A drone's battery and radio receiver need a mounting surface beside its boom. Along the boom, with z from the floor, three blocks offer flat seats 6 mm from the boom's axis: z 324 to 332, 362 to 370 and 376.5 to 383.5. The battery is 59 x 18 x 13 mm and 29 g, and stands from z 372 to 431. Two end stops, 1.5 mm thick with 8 mm wide tongues, keep it from sliding; a 10 mm strap at z 396 to 406 goes round battery and tray. The receiver is 44 mm long and 3.5 g, from z 326 to 370.

Nothing may stick up past z 442, where the propeller drive begins. In a 3 g manoeuvre the battery pushes with 0.85 N. Two aircraft are built each year.

The battery hangs beyond the last seat, so the tray works as a short cantilever. I use 1.5 mm plywood, laser-cut, 125 mm long and 20 mm wide with 3 mm corners. It ends at z 436, below the propeller drive.

The end stops plug into slots of 8.2 x 1.7 mm at z 371.2 and 431.9, which leaves 0.2 mm of play over the battery's length. The lower slot falls in the gap between two of the seats.

Two long openings, 28 x 12 mm and 38 x 11 mm, remove about 28% of the area. The first lies between two seats, so no glue area is lost. Beside the second, two 4.5 mm rails remain. The battery's 0.85 N at 18 mm from the last seat gives 15 N mm on a modulus of 3.4 mm³, or 4.5 MPa, which plywood carries easily.

The model, in build123d:

```python
"""Tray, drawn flat: Y is the height z from the floor, X runs across from the boom's axis, and the face at Z = 1.5 lies on the seats."""

from build123d import *

SLOT_PLAY = 0.2                                 # room for glue in the laser-cut slots
EQUIPMENT_BLOCK_Z = (328, 366)
TRAY_Z, TRAY_Y, TRAY_T = (311, 436), (-14, 6), 1.5
BATTERY, BATTERY_AT, STRAP_Z = (13, 18, 59), (-3, 372), 396
PACK_STOP_TENON = 8
PACK_STOPS = [(sum(TRAY_Y) / 2, BATTERY_AT[1] + BATTERY[2] / 2 + side * (BATTERY[2] + TRAY_T + SLOT_PLAY) / 2) for side in (-1, 1)]

with BuildPart() as tray:
    with BuildSketch():
        with Locations((sum(TRAY_Y) / 2, sum(TRAY_Z) / 2)):
            RectangleRounded(TRAY_Y[1] - TRAY_Y[0], TRAY_Z[1] - TRAY_Z[0], 3)
        with Locations((sum(TRAY_Y) / 2, sum(EQUIPMENT_BLOCK_Z) / 2)):
            SlotOverall(28, 12, rotation=90, mode=Mode.SUBTRACT)
        with Locations((sum(TRAY_Y) / 2, STRAP_Z + 10)):
            SlotOverall(38, 11, rotation=90, mode=Mode.SUBTRACT)
        with Locations(*PACK_STOPS):
            Rectangle(PACK_STOP_TENON + SLOT_PLAY, TRAY_T + SLOT_PLAY, mode=Mode.SUBTRACT)
    extrude(amount=TRAY_T)

result = tray.part
```
